In a servo motor, the front ball bearing (25 x 52 x 15 mm) sits in an aluminium boss, and this part clamps its outer ring there. Take the bearing's rear face as zero. The boss ends 0.2 mm ahead of it, with three M4 threads on a 64 mm circle, the first at 90 degrees. The outer ring's face runs from about 43.5 to 52 mm in diameter; inside it lie the seal and the turning inner ring. The shaft can push rearward with 343 N. A rotor spins 4 mm behind the zero face, and potted windings surround the space at 80.6 mm diameter. We need 12,000 a year.

A flat ring does the job, stamped from 3 mm C45 and zinc plated. That leaves 1 mm to the rotor, so no screw head may stand proud: the three 4.5 mm holes are countersunk to 9 mm.

The bore is 45 mm. It clears the bearing's seal and inner ring, and still covers the outer ring over a width of 3.5 mm. The ring stands 0.2 mm proud of its boss, so the keeper meets the bearing first and the screws always clamp it. The axial load adds only 343 / 3 = 114 N a screw.

The outside is 77 mm, which leaves 2 mm of metal beyond each countersink and 1.8 mm to the windings.

CAD program (CadQuery, mm):

```python
"""Bearing keeper."""

import math
import cadquery as cq

CLEAR = {2: 2.2, 2.5: 2.9, 3: 3.4, 4: 4.5, 5: 5.5, 6: 6.6}


def polar(radius, angle):
    return radius * math.cos(math.radians(angle)), radius * math.sin(math.radians(angle))


def circle_of(pcd, count, start=0):
    return [polar(pcd / 2, start + 360 * k / count) for k in range(count)]


RELIEF_D = 45
KEEPER_D, KEEPER_T, KEEPER_SINK = 77, 3, 9
KEEPER_SCREWS = circle_of(64, 3, 90)

result = (
    cq.Workplane("XY")
    .circle(KEEPER_D / 2)
    .circle(RELIEF_D / 2)
    .extrude(KEEPER_T)
    .faces(">Z")
    .workplane(origin=(0, 0, KEEPER_T))
    .pushPoints(KEEPER_SCREWS)
    .cskHole(CLEAR[4], KEEPER_SINK, 90)
)
```
